The sealed aluminium hull of a small tracked robot needs a top frame, 100 a year, that is built into the hull and carries all that closes or pierces the deck. Measured in mm from the middle plane (x) and rearward from the front axle (y), it fills x ±103, y 10 to 559. A lid over x ±95, y 13 to 243 has ribs and electronics under it within x ±81, y 29 to 227. A hatch over x ±82, y 245 to 437 must let out a battery 132 wide and 158 long, centred at y 341. Both are held by M4 screws, are opened in service, and seal to IP65 on a soft gasket 2 thick that works at 1.6. Three 12 mm panel fittings and a 16 mm stop button stand in a row at y 462, a 12 mm vent at y 542, and a 12 mm antenna mast at x −93, y 337.

The frame is welded into the hull, so I take 5052-H32 plate, 4.76 mm thick, and laser-cut it. The front opening, 164 × 200 mm, clears the lid's ribs by at least 1 mm. The rear one, 138 × 166 mm, leaves the battery 3 mm at each side and 4 mm at each end.

The gasket decides the rest. If the lid were pulled down on rubber alone, its squeeze would depend on whoever holds the key. So the top is milled down by 1.6 mm, except for 25 round pads of 7 mm, one at each screw. Lid and hatch land on these pads, and the gasket beside them always ends at 1.6 mm. Each pad also gives its M4 thread the full 4.76 mm of plate, where the milled web has only 3.16. These threads run right through into the hull, and the gasket can't stop water that follows a screw. So every screw is set with a removable locking compound that also seals its thread, and the hatch's screws have bonded seals under their heads as well.

The panel fittings pass through 12.2 mm holes and the stop button through 16.2 mm. All threads are cut through a jig.

The model, in FreeCAD:

```python
"""Deck frame. Lid and hatch are screwed down on its pads, which set the gasket's squeeze; the switches stand in its rear"""

import FreeCAD as App
import Part
from FreeCAD import Vector

GASKET_GAP = 1.6
WHEELBASE = 550  # long enough to lift the tail onto a stair of 178 x 279
TAIL_Y = WHEELBASE + 19
SHELL_RETURN = 10
SIDE_X, SIDE_T, FLANGE_T = 114.5, 6.35, 5
SIDE_IN_X = SIDE_X - SIDE_T
HULL_X = SIDE_IN_X - FLANGE_T
FRAME_T = 4.76
DECK_PAD_D = 7
FRAME_WEB = FRAME_T - GASKET_GAP
OPENINGS = ((82, 28, 228), (69, 258, 424))  # half width, front and rear
DECK_BOLT_X, DECK_BOLT_Y, HATCH_BOLT_X, HATCH_BOLT_Y = 89, (60, 125, 190), 76, range(251, 432, 60)
NOSE_HOLES = [(x, 20) for x in (-56, 0, 56)]
COWL_HOLES = [*NOSE_HOLES, *[(s * DECK_BOLT_X, y) for s in (-1, 1) for y in DECK_BOLT_Y]]
LID_HOLES = [(x, 236) for x in (-DECK_BOLT_X, -30, 30, DECK_BOLT_X)]
HATCH_HOLES = [*[(s * HATCH_BOLT_X, y) for s in (-1, 1) for y in HATCH_BOLT_Y], *[(x, y) for x in (-25, 25) for y in (HATCH_BOLT_Y[0], HATCH_BOLT_Y[-1])]]
ANTENNA_AT = (-93, 337)
SWITCH_AT, STOP_AT, FUSE_AT, CHARGE_AT, VENT_AT = (50, 462), (14, 462), (-18, 462), (-46, 462), (0, WHEELBASE - 8)
PANEL_HOLES = [SWITCH_AT, FUSE_AT, CHARGE_AT, VENT_AT, ANTENNA_AT]
BUTTON_D = 16


def cylinders(places, d, height):
    """Upright cylinders that stand on z = 0 at these places."""
    return [Part.makeCylinder(d / 2, height, Vector(x, y, 0)) for x, y in places]


DECK_HOLES = COWL_HOLES + LID_HOLES + HATCH_HOLES


def block(half_width, y0, y1, height):
    return Part.makeBox(2 * half_width, y1 - y0, height, Vector(-half_width, y0, 0))


def deck_plate(half_width, y0, y1, height):
    """Field (half width, front, rear) with the deck's two openings."""
    plate = block(half_width, y0, y1, height)
    for opening in OPENINGS:
        cutter = block(*opening, height)
        uprights = [e for e in cutter.Edges if e.BoundBox.ZLength > height / 2]
        plate = plate.cut(cutter.makeFillet(6, uprights))
    return plate


frame = deck_plate(HULL_X, SHELL_RETURN, TAIL_Y - SHELL_RETURN, FRAME_WEB)
frame = frame.multiFuse(cylinders(DECK_HOLES, DECK_PAD_D, FRAME_T)).removeSplitter()
frame = frame.cut(cylinders(DECK_HOLES, 4, FRAME_T))
frame = frame.cut(cylinders(PANEL_HOLES, 12.2, FRAME_WEB))
frame = frame.cut(cylinders([STOP_AT], BUTTON_D + 0.2, FRAME_WEB))

result = frame
Part.show(result)
```
